- Upright in the frame of a laboratory machine's cabinet. It ties the rear sill to the rear top rail and holds the removable rear panel.
- Datum: the sill's top face. The top rail's underside is 973 mm above it. Both rails are 40 mm square tube.
- The 2 mm rear panel lies flat on the post's rear face. Its M6 screws come through on the post's centre line at 87, 207, 767 and 887 mm.
- The panel comes off for service. The rails close off both ends of the post.
- Load: about 0.5 kN downward from equipment on top, plus pushing when the cabinet is rolled. Three of the machine's four posts also have a cross rail welded to the front face, which carries the gearbox and motor or the barrel's support and adds up to about 0.6 kN.
- Door openings and end walls leave 56 mm of width at the narrowest place.
- Indoor lab, wet cleaning.
- 48 a year.

The load is small: about 1.1 kN on the worst-placed post against some 80 kN at which a 40 × 40 × 3 tube yields at its screw holes. So strength doesn't choose the section. I match the rails' 40 mm, which gives flush faces for the panel and plain square-cut weld joints, and leaves 16 of the 56 mm free. Tube in 304 stands wet cleaning without paint.

It is sawn to 973 mm and drilled in one wall only. A 3 mm wall would hold just three pitches of an M6 thread, too few for a panel that comes off often, and no nut can be put inside. Each of the four places therefore gets a 9 mm hole for an M6 rivet nut, countersunk so that the nut's head sits flush and the panel lies flat.

The part in build123d (millimetres):

```python
"""Rear post, drawn lying down: x runs up from the sill's top face, and +Y is the rear."""

import math
from build123d import *

TOP = 1180
SKIRT = 125
SKIN = 2
TUBE = 40
TUBE_WALL = 3
TUBE_R = 4
HALF = TUBE / 2
TOP_RAIL_Z = TOP - SKIN - HALF
FLOOR_Z = SKIRT + TUBE
REAR_POST = TOP_RAIL_Z - HALF - FLOOR_Z
DOOR_Z = 652
HINGE_Y = (-340, 340)
POST_SCREW_Z = [DOOR_Z + y + side for y in HINGE_Y for side in (-60, 60)]  # the rear panel is screwed to the posts above and below each hinge
RIVET_NUT = {5: (7, 10, 12, 7), 6: (9, 12, 14, 8)}  # hole, countersunk head, length as set, length of thread
CUT, ORIGIN = Mode.SUBTRACT, ((0, 0),)


def rounded(u0, u1, v0, v1, radius):
    with BuildSketch() as sketch:
        with Locations(((u0 + u1) / 2, (v0 + v1) / 2)):
            RectangleRounded(u1 - u0, v1 - v0, radius)
    return sketch.sketch


def tablet(width, height, radius, at=(0, 0)):
    return rounded(at[0] - width / 2, at[0] + width / 2, at[1] - height / 2, at[1] + height / 2, radius)


def across(axis, level):
    return {"X": Plane.YZ.offset(level), "Y": Plane.XZ.offset(-level), "Z": Plane.XY.offset(level)}[axis]


def prism(sketch, start, end, axis="Z", mode=Mode.ADD):
    extrude(across(axis, min(start, end)) * sketch, amount=abs(end - start), dir=getattr(Axis, axis).direction, mode=mode)


def rod(diameter, start, end, axis="Z", at=ORIGIN, mode=Mode.ADD):
    middle = (start + end) / 2
    with Locations(*[{"X": (middle, u, v), "Y": (u, middle, v), "Z": (u, v, middle)}[axis] for u, v in at]):
        Cylinder(diameter / 2, abs(end - start), rotation={"X": (0, 90, 0), "Y": (90, 0, 0), "Z": (0, 0, 0)}[axis], mode=mode)


def hole(diameter, start, end, axis="Z", at=ORIGIN):
    rod(diameter, start, end, axis, at, CUT)


def countersunk(diameter, mouth, end, axis="Z", at=ORIGIN):
    """A cone of 45 degrees that narrows to the diameter at its end."""
    depth, inward = abs(end - mouth), getattr(Axis, axis).direction * (end - mouth)
    with Locations(*[Plane(across(axis, mouth).from_local_coords(place), z_dir=inward) for place in at]):
        Cone(diameter / 2 + depth, diameter / 2, depth, align=(Align.CENTER, Align.CENTER, Align.MIN), mode=CUT)


def bored(diameter, mouth, end, axis="Z", at=ORIGIN, lead=1):
    """A seat with its lead-in."""
    hole(diameter, mouth, end, axis, at)
    countersunk(diameter - 0.4, mouth, mouth + math.copysign(lead + 0.2, end - mouth), axis, at)


def rivet_nut_holes(size, mouth, end, axis="Z", at=ORIGIN):
    body, head, *_ = RIVET_NUT[size]
    bored(body, mouth, end, axis, at, (head - body) / 2)


length = REAR_POST
holes = [(z - FLOOR_Z, 0) for z in POST_SCREW_Z]

with BuildPart() as part:
    prism(tablet(TUBE, TUBE, TUBE_R), 0, length, "X")
    prism(tablet(TUBE - 2 * TUBE_WALL, TUBE - 2 * TUBE_WALL, TUBE_R - TUBE_WALL), 0, length, "X", CUT)
    if holes:
        rivet_nut_holes(6, HALF, 0, "Y", holes)

result = part.part
```
